Design the bar that carries two swinging knives on a mower rotor at 3,600 rpm. It is welded to a steel hub with a 39.8 mm pilot, 6 mm long, below a 44 mm shoulder. The knives pivot 100 mm either side of the axis, under the bar, on shoulder bolts with a 10 mm shank; where shank meets shoulder the root widens to 11 mm. The 18 mm shoulder is clamped against the bar's underside by a nut on top.

Each knife pulls outward with 3.3 kN, acting 13 mm below that underside. Stones and wet grass are normal. Yearly need: 800.

The pull itself is harmless; its offset isn't. With a 6 mm plate, matching the hub's pilot, 3.3 kN acts 16 mm below mid-thickness and bends each arm with 53 N m. Just inside the bolt hole the arm is 46 mm wide, which gives about 190 MPa of bending and 12 of tension. S235 would have little left for a stone, so it is S355.

The outline tapers from 66 mm across the middle, where a 40 mm hole fits the pilot, to 22 mm radius round each pivot. It is symmetrical, for balance.

Laser cutting makes outline and centre hole. The pivot holes are drilled to 10.2 mm for a close fit, and countersunk to 11.5 mm from below. The countersink clears the bolt's root, so the shoulder clamps flat. Tumbling then takes off the sharp edges.

The model, in build123d:

```python
"""Knife carrier."""

import math
from build123d import *

CUT = Mode.SUBTRACT
Z = Vector(0, 0, 1)
SIDES = {1: "right", -1: "left"}
PLATE = 6


def polar(r, degrees):
    return r * math.cos(math.radians(degrees)), r * math.sin(math.radians(degrees))


CARRIER_W = 64
CARRIER_PILOT = 40
KNIFE_R = 100
KNIFE_BOLT_HOLE = 10.2
KNIFE_BOLT_SINK = 11.5


def frame(at, z=Z, x=None):
    return Location(Plane(Vector(at), x_dir=x, z_dir=z))


def wraps(circles):
    """The angles at which a band meets and leaves each circle (x, y, r), taken anticlockwise."""
    leave = [math.degrees(math.atan2(b[1] - a[1], b[0] - a[0]) - math.acos((a[2] - b[2]) / math.dist(a[:2], b[:2]))) for a, b in zip(circles, circles[1:] + circles[:1])]
    return [(leave[k - 1], leave[k - 1] + (leave[k] - leave[k - 1]) % 360) for k in range(len(circles))]


def band(circles, offset=0):
    """The face that a taut band round the circles encloses."""
    arcs = [[Vector(x, y) + Vector(*polar(r + offset, a)) for a in (meet, (meet + leave) / 2, leave)] for (x, y, r), (meet, leave) in zip(circles, wraps(circles))]
    return Face(Wire([e for arc, after in zip(arcs, arcs[1:] + arcs[:1]) for e in (Edge.make_three_point_arc(*arc), Edge.make_line(arc[2], after[0]))]))


def slab(face, t, plane=Plane.XY, mode=Mode.ADD):
    extrude(plane * face, amount=t, dir=plane.z_dir, mode=mode)


def boss(points, d, length, way=Z, mode=Mode.ADD):
    """A cylinder from each point."""
    with Locations(*[frame(p, way) for p in points]):
        Cylinder(d / 2, length, align=(Align.CENTER, Align.CENTER, Align.MIN), mode=mode)


def holes(points, d, depth, way=Z):
    boss(points, d, depth, way, CUT)


with BuildPart() as part:
    slab(band([(-KNIFE_R, 0, 22), (0, -1, CARRIER_W / 2), (KNIFE_R, 0, 22), (0, 1, CARRIER_W / 2)]), PLATE)
    holes([(0, 0, 0)], CARRIER_PILOT, PLATE)
    with Locations(*[frame((s * KNIFE_R, 0, 0), -Z) for s in SIDES]):
        CounterSinkHole(KNIFE_BOLT_HOLE / 2, KNIFE_BOLT_SINK / 2, PLATE, 90)

result = part.part
```
